- Cylindrical wall of an upright tank that separates oil from compressed air. Safety valve at 11 bar, pressure test at 14.3 bar, oil and air up to 110 °C.
- Datum: the joint with the dished head below, whose rim is Ø420 outside. A thick ring of Ø430 closes the top at 534.
- Round bosses are welded in. Heights, with angles from the right toward the front:
  - Ø80 at 225, 0°
  - Ø50 at 155, Ø25 at 345 and Ø40 at 445, all at 45°
  - Ø25 at 27 and at 203, both at 65°
- The inlet pipe, Ø48.3, comes in level from the rear at 445. Its axis passes 176 left of the tank's, so that the stream swirls.
- Four feet are welded to the lowest 80 mm.
- 600 tanks a year; no money for press tools.

With its diameter and length set by head and ring, the shell's main choice is its wall. I take 4 mm of P355, a weldable pressure vessel steel. At the test pressure the plain wall sees 1.43 × 206 / 4 = 74 MPa, about a fifth of the steel's yield. The rest is kept for the openings, where stress is higher. The inlet needs it most: the slanting pipe cuts a long oval and has only a thin wall of its own to replace the metal. The pressure test has to prove that spot.

The plate is laser cut, rolled and closed with one seam weld, which needs no special tool.

The openings are cut after rolling. Holes in the flat plate would make it bend unevenly beside them, and the inlet's oval has to be bored along the pipe's own axis to fit. All seven holes are 1 mm larger in diameter than their bosses and pipe. Holes of the exact size would leave no gap to slip these in, and a Ø48.3 pipe may come 0.5 over size. In its hole of Ø49.3 even that pipe has 0.5 of play, and the weld closes the gap.

The model, in FreeCAD:

```python
"""Tank shell. z = 0 is the underside of the tank's feet, 215 below the joint with the dished head; x points right and y to the rear, so bearings toward the front are negative."""

import FreeCAD as App
import Part
from FreeCAD import Vector
from math import cos, radians, sin

DECK = 140
MOUNT_H = 50
SHAFT_HEIGHT = 225
DRIVE = Vector(-570, 230, DECK + MOUNT_H + SHAFT_HEIGHT)
DISCHARGE = Vector(-66, 60, -95)
PIPE_D = 48.3
TUBE_T = 6
FIN_H = 10
CORE_SIDE_T = 4
HEADER_CAP_T = 20
OIL_TUBES = 30
OIL_W = OIL_TUBES * (TUBE_T + FIN_H) + FIN_H + 2 * CORE_SIDE_T
AIR_Y = -(OIL_W + HEADER_CAP_T) / 2
TANK = Vector(-460, AIR_Y, DECK)
TANK_R, TANK_T, SEAM_Z = 210, 4, 215
RING_Z = 749
NOZZLE = Vector(DRIVE.x + DISCHARGE.x - TANK.x, 190, 660)
BOSS_R = TANK_R + 17
BOSS_L = 30
OIL_BOSS, SAFETY_BOSS, GAUGE_BOSS, DIAL_BOSS = 50, 40, 25, 25  # outside
FILLER, SAFETY, OIL_OUT, GAUGE, DIAL = (-45, 370), (-45, 660), (0, 440), [(-65, 242), (-65, 418)], (-45, 560)  # bearing and height
MANIFOLD_PAD_D = 80
HOLE_PLAY = 1  # in diameter, to slip in the bosses and a pipe that may come 0.5 over size

SHELL_BOSSES = [(FILLER, OIL_BOSS), (OIL_OUT, MANIFOLD_PAD_D), (SAFETY, SAFETY_BOSS), (GAUGE[0], GAUGE_BOSS), (GAUGE[1], GAUGE_BOSS), (DIAL, DIAL_BOSS)]


def on_shell(d, bearing, z):
    """A radial cylinder through the shell, ending at BOSS_R."""
    outward = Vector(cos(radians(bearing)), sin(radians(bearing)), 0)
    return Part.makeCylinder(d / 2, BOSS_L, Vector(0, 0, z) + outward * (BOSS_R - BOSS_L), outward)


height = RING_Z - SEAM_Z
shell = Part.makeCylinder(TANK_R, height, Vector(0, 0, SEAM_Z))
shell = shell.cut(Part.makeCylinder(TANK_R - TANK_T, height, Vector(0, 0, SEAM_Z)))
for spot, d in SHELL_BOSSES:
    shell = shell.cut(on_shell(d + HOLE_PLAY, *spot))
shell = shell.cut(Part.makeCylinder((PIPE_D + HOLE_PLAY) / 2, NOZZLE.y, NOZZLE, Vector(0, -1, 0)))

result = shell
Part.show(result)
```
